- Insulates a winding from the steel stator of a small wind generator's alternator.
- Radii are in mm from the stator's axis. The stack is 30 long, of stamped sheets with sharp edges.
- Each slot is 3.5 wide at radius 42 and widens to 5.2, with a round bottom that ends at 54.5. Inside radius 42, tooth lips narrow it to a 2.2 mouth.
- 38 enamelled wires of 0.8 are laid in through that mouth. A wedge, 3 wide and 1 thick, then closes the slot at radius 42 to 43.
- Copper must stay 2 mm from the steel at the stack's ends.
- About 29 V a phase; the winding's insulation is rated for 155 °C. Varnish fills the gaps afterwards.
- 36 slots a machine, 72,000 a year.

At 29 V the enamel alone would nearly do; the danger is a sheet edge cutting it while the wires are pushed in. Aramid paper is tough, stands 155 °C and soaks up varnish.

It is cut from a roll with a steel-rule die and folded hot over a form, which suits 72,000 pieces a year.

- The thickness is 0.25 mm. The liner then takes about 7 of the slot's 54 mm², or 13%, and the rest stays free for copper and wedge.
- It follows the slot's flanks and round bottom as a U, open toward the bore so that the wires can drop in.
- Its legs end at radius 42, behind the tooth lips. They stand 3.03 mm apart there, so the 3 mm wedge slides in between them and holds them against the teeth.
- It doesn't cover the lips, whose edges can still cut the enamel as the wires pass. Two loose slips of the same paper must line the mouth while the wires are laid in; they leave 1.7 mm for the 0.8 mm wires, and are drawn out before the wedge goes in.
- It is 34 mm long and stands out 2 mm at each end of the stack. That keeps the copper at its distance where the wires begin to bend over the steel's edge.

The model, in CadQuery:

```python
"""Slot liner."""

import math
import cadquery as cq

STACK = 30
SLOTS = 36
TOOTH = 3.8
SLOT_IN = 42
SLOT_OUT = 54.5
HALF_PITCH = math.pi / SLOTS
SLOT_ROUND = (SLOT_OUT * math.sin(HALF_PITCH) - TOOTH / 2) / (1 + math.sin(HALF_PITCH))
LINER_T = 0.25
LINER_CUFF = 2


def slot_outline(inner, inset=0):
    """A slot with a round bottom between parallel teeth, from the radius inner outward."""
    radius = SLOT_ROUND - inset
    near = inner * math.tan(HALF_PITCH) - (TOOTH / 2 + inset) / math.cos(HALF_PITCH)
    outer, far = SLOT_OUT - SLOT_ROUND - radius * math.sin(HALF_PITCH), radius * math.cos(HALF_PITCH)
    return (
        cq.Workplane("XY")
        .moveTo(outer, far)
        .lineTo(inner, near)
        .lineTo(inner, -near)
        .lineTo(outer, -far)
        .threePointArc((SLOT_OUT - inset, 0), (outer, far))
        .close()
    )


result = slot_outline(SLOT_IN).extrude(STACK + 2 * LINER_CUFF).cut(
    slot_outline(SLOT_IN - 1, LINER_T).extrude(STACK + 2 * LINER_CUFF)
)
```
